A jaw's tail hinges in the fork of a handle lever, and this pin joins them. The fork measures 17.0 mm over its two machined seats, each 14 mm across, with a central slot of 8.5 mm. The jaw's eye in the slot is 8.2 mm thick. All bores are 9.0 mm and in line, and the fork's are chamfered 0.25 mm where they meet the seats.

On the far side go a standard M6 washer (bore 6.4 mm, 12 mm outside, 1.6 mm thick) and a self-locking M6 nut, 7 mm high with its ring. The fitter tightens that nut fully, yet the fork must not be squeezed and the hinge must stay free through 69°.

The jaw pulls across the pin with 5 kN in a normal cut and up to 18 kN when something won't give. Keep play under 0.1 mm. Expect grease, grit and rain, and an output of 60,000 a year.

A full-tight nut and a free hinge only go together if the nut has something other than the fork to press on. So the plain shank is 17.4 mm long, 0.4 mm more than the fork. The washer pulls up on the shank's end, which offers about 22 mm² round the M6 thread.

The shank is ground to 8.96 mm for 0.04 mm of play. It works in double shear: 9 kN on 63 mm² is 143 MPa at worst, and no thread lies in the loaded length.

I make it from 23MnB4, cold headed, thread rolled, hardened to class 10.9 and blackened. The 4 mm high hexagon is 11 mm across flats, or 12.7 mm over its corners, so it sits inside the 14 mm seat. At 28 mm under the head, the thread comes 2 mm through the nut, enough for the locking ring to grip.

CAD program (CadQuery, mm):

```python
"""Tail bolt."""

from math import radians, sqrt, tan
import cadquery as cq

BORE = 9
PLAY = 0.04
FACE_STOCK = 1  # for machining
LEVER_T = 19
SEAT_Z = LEVER_T / 2 - FACE_STOCK
TAIL_AF = 11
M6 = (6, 1)
HEAD_H = 4
HEAD_FILLET = 0.2
SEAT_CHAMFER = 0.3
TAIL_BOLT_L = 28
TAIL_FLOAT = 0.4  # the washer is tightened on the bolt's shoulder, clear of the fork


def hexagon(flats, height, both=False):
    """A hexagon on z = 0, with its corners chamfered on top, or at both ends."""
    corner = flats / sqrt(3) + 0.01
    drop = (corner - flats / 2 + 0.2) * tan(radians(30))
    head = (
        cq.Workplane("XZ")
        .polyline([
            (0, 0),
            (flats / 2 - 0.2 if both else corner, 0),
            (corner, drop),
            (corner, height - drop),
            (flats / 2 - 0.2, height),
            (0, height),
        ])
        .close()
        .revolve(360, (0, 0, 0), (0, 1, 0))
    )
    prism = cq.Workplane("XY").polygon(6, 2 * flats / sqrt(3)).extrude(height)
    return head.intersect(prism)


thread = M6
length = TAIL_BOLT_L
end = 2 * SEAT_Z + TAIL_FLOAT

seat = (
    cq.Workplane("XY")
    .circle((BORE - PLAY) / 2)
    .extrude(-end)
    .faces("<Z")
    .chamfer(SEAT_CHAMFER)
)
shank = (
    cq.Workplane("XY", origin=(0, 0, -end))
    .circle(thread[0] / 2)
    .extrude(-(length - end))
    .faces("<Z")
    .chamfer(thread[0] / 10)
)

result = (
    seat.union(shank)
    .union(hexagon(TAIL_AF, HEAD_H))
    .edges("%CIRCLE")
    .filter(lambda e: abs(e.Center().z) < 0.01)
    .fillet(HEAD_FILLET)
)
```
